Background: two levelling rods keep a robot's tool flange horizontal. Each is a steel tube with a ball-jointed rod end at both ends, one right-handed and one left-handed, so that turning the rod changes its length. This piece joins the tube to the left-hand rod end.

- Tube: Ø18 outside, Ø14 inside, weldable steel. It ends 96 mm from the eye's centre.
- Rod end: M12 left-hand female thread, open at 52 mm from the eye's centre and 26 deep. A 6 mm locknut bears on it.
- Allow a few millimetres of adjustment both ways.
- The fitter turns the rod with a spanner at this piece.
- Load: 4.2 kN along the rod when a drive stalls on its stop, and up to three times that in a hard strike.
- 600 a year.

It has to be welded to a steel tube and carry a thread, so it is turned from S235 bar.

From the tube outward there are four steps. A Ø13.9 spigot, 15 mm long, centres the plug in the bore. A Ø18 body, 22 long, continues the tube and takes the weld at its edge. A neck of Ø9.5 × 4 gives the threading tool its run-out. Then come 38 mm of M12 left-hand thread.

The tip lies 32 mm from the eye's centre, so 20 mm of thread are engaged. It can go 6 mm further in before it meets the bottom, and the 12 mm of free thread behind the locknut let the nut move back as far. Lengthening by 6 mm leaves 14 mm engaged, still more than the thread's diameter.

The neck is the weakest section: 4,200 / 70.9 = 59 MPa at a stall and 178 MPa at three times that, still below yield. Two flats, 15 mm across, are milled on the body for the spanner.

The model, in FreeCAD:

```python
"""Left rod plug; its M12 left-hand thread is drawn plain. z = 0 is the body's shoulder at the neck, 74 from the eye's centre, and the thread points to -z."""

import FreeCAD as App
import Part
from FreeCAD import Vector

LEAD_IN = 0.5


def shaft(steps, z=0, edge=LEAD_IN):
    """A shaft of (diameter, length) steps from z upward, with both ends chamfered."""
    bottom = z
    pieces = []
    for d, length in steps:
        pieces.append(Part.makeCylinder(d / 2, length, Vector(0, 0, z)))
        z += length
    piece = pieces[0].multiFuse(pieces[1:]).removeSplitter()
    ends = [e for e in piece.Edges if min(abs(e.CenterOfMass.z - bottom), abs(e.CenterOfMass.z - z)) < 1e-4]
    return piece.makeChamfer(edge, ends)


ROD_D = 18
ROD_WALL = 2
ROD_THREAD = 12
PLUG_TIP, PLUG_SHOULDER, PLUG_BODY, PLUG_FLATS = 32, 74, 22, (15, 2, 16)  # the first two from the eye's centre; flats: across, and from, to past the shoulder
ROD_PLUG = [(ROD_THREAD, PLUG_SHOULDER - PLUG_TIP - 4), (9.5, 4), (ROD_D, PLUG_BODY), (ROD_D - 2 * ROD_WALL - 0.1, 15)]

across, z0, z1 = PLUG_FLATS
plug = shaft(ROD_PLUG, z=PLUG_TIP - PLUG_SHOULDER)
for y in (across / 2, -across / 2 - 4):
    plug = plug.cut(Part.makeBox(ROD_D, 4, z1 - z0, Vector(-ROD_D / 2, y, z0)))

result = plug
Part.show(result)
```
